- The hinge pin of a sprung arm that carries a robot's drive wheel.
- Fork: two steel cheeks, each 6 mm thick and 30.6 mm apart, reamed 12 H7 in line. Datum: the outer face of the first cheek, so the second one ends at 42.6 mm. Welding and powder coat may add a few tenths.
- Arm: two flanged 12 mm composite bushes between the cheeks, 30 mm over their flanges; the middle of each bush lies about 9 mm from the arm's middle.
- Motion: swings from -3 to +7 degrees, constantly while driving.
- Load: 300 N across the pin, plus a twist of 40 N m, since the wheel sits beside the arm and can be shoved sideways.
- It must come out with hand tools when the arm is serviced.
- Dusty floor level, indoors.
- 400 a year.

The twist governs. 40 N m over the 36.6 mm between cheek middles puts 1,090 N on each cheek, and half of the 300 N brings that to 1,240 N. At about 10 mm from cheek to bush, the pin bends by 12.4 N m. A 12 mm pin has 168 mm³, so it sees about 74 N/mm². 42CrMo4 leaves a wide margin and gives the bushes a hard-wearing steel to run on.

The pin is turned from bar and blackened. The shank is 11.97 mm, so it slides through both reamed cheeks by hand. A head 17 mm across and 2.5 mm thick stops it at one end, and a standard 12 mm circlip at the other, in a groove 11.5 mm across and 1.1 mm wide.

The groove starts 43.4 mm from the head. That leaves 0.8 mm over the fork's 42.6 mm for weld and powder. A 0.8 mm chamfer leads the tip in.

The part in CadQuery (millimetres):

```python
"""Pivot pin."""

import cadquery as cq

PIN_D = 12
PIN_PLAY = 0.03
PIN_HEAD = (17, 2.5)
PIN_END = 4
CLIP_GROOVE = (11.5, 1.1)  # DIN 471 12 x 1
CHEEK_T = 6
FORK_GAP = 30.6
FORK_W = FORK_GAP + 2 * CHEEK_T
PIN_GRIP = FORK_W + 0.8

r, head, groove, tip = (PIN_D - PIN_PLAY) / 2, PIN_HEAD[0] / 2, CLIP_GROOVE[0] / 2, PIN_GRIP + PIN_END
pin = (
    cq.Workplane("XZ")
    .polyline([
        (0, -PIN_HEAD[1]), (head, -PIN_HEAD[1]), (head, 0), (r, 0),
        (r, PIN_GRIP), (groove, PIN_GRIP), (groove, PIN_GRIP + CLIP_GROOVE[1]), (r, PIN_GRIP + CLIP_GROOVE[1]),
        (r, tip - 0.8), (r - 0.8, tip), (1.04, tip), (0, tip - 1.8),
    ])
    .close()
    .revolve(360, (0, 0, 0), (0, 1, 0))
)

result = pin
```
